A carrying handle sits on top of one end housing of a 27 kg outdoor robot that two people lift. The handle is a bail of 6 mm rod, hinged in a strap of 56 x 34 mm. The strap's hinge loop is open underneath, and the housing below it is painted aluminium. Design the piece that goes between strap and housing, so that the rod never works on the paint. The housing's top is flat, 62 mm wide and 52 mm deep. Four M4 threads in it form a rectangle of 40 mm across the width by 24 mm in depth, centred 22 mm from the inner edge. The rod's legs leave the strap 28 mm either side of the centre, in a bend of 9 mm radius, and spread at 60 degrees to the hinge line; drawn back straight, they would meet that line 32.8 mm from the centre. They fold down flat both ways. Each lift pulls about 130 N through the strap. We build 300 robots a year.

This piece is a wear plate: the strap and its screws carry the lift, and the plate is only clamped between them and the housing. I cut it from 1.2 mm stainless 304 by laser and tumble it, so that no sharp edge meets a hand or the paint.

It is 84 mm wide, more than the housing's top. The folded legs spread outward, and at this width they lie over steel for the first 16 mm from the hinge. A plate no wider than the strap would let them down on the paint. In depth it is 44 mm, centred on the screws, so it starts at the housing's inner edge and stays 8 mm short of the outer one.

Four 4.5 mm holes match the threads at 40 x 24. The corners are rounded to 4 mm.

The model, in FreeCAD:

```python
"""Handle plate."""

import FreeCAD as App
import Part
from FreeCAD import Vector

CLEAR = {3: 3.4, 4: 4.5, 5: 5.5, 6: 6.6, 8: 9, 10: 10.5}
HANDLE_SCREWS = (40, 24)
STRAP_T = 1.2
HANDLE_PLATE, HANDLE_PLATE_R = (84, 44), 4


def corners(w, h, x=0, y=0):
    return [(x + i * w / 2, y + j * h / 2) for j in (-1, 1) for i in (-1, 1)]


w, h = HANDLE_PLATE
plate = Part.makeBox(w, h, STRAP_T, Vector(-w / 2, -h / 2, 0))
upright = [
    e for e in plate.Edges
    if e.BoundBox.ZLength > STRAP_T / 2
]
plate = plate.makeFillet(HANDLE_PLATE_R, upright)

holes = [
    Part.makeCylinder(CLEAR[4] / 2, STRAP_T + 2, Vector(x, y, -1))
    for x, y in corners(*HANDLE_SCREWS)
]
plate = plate.cut(holes)

result = plate
Part.show(result)
```
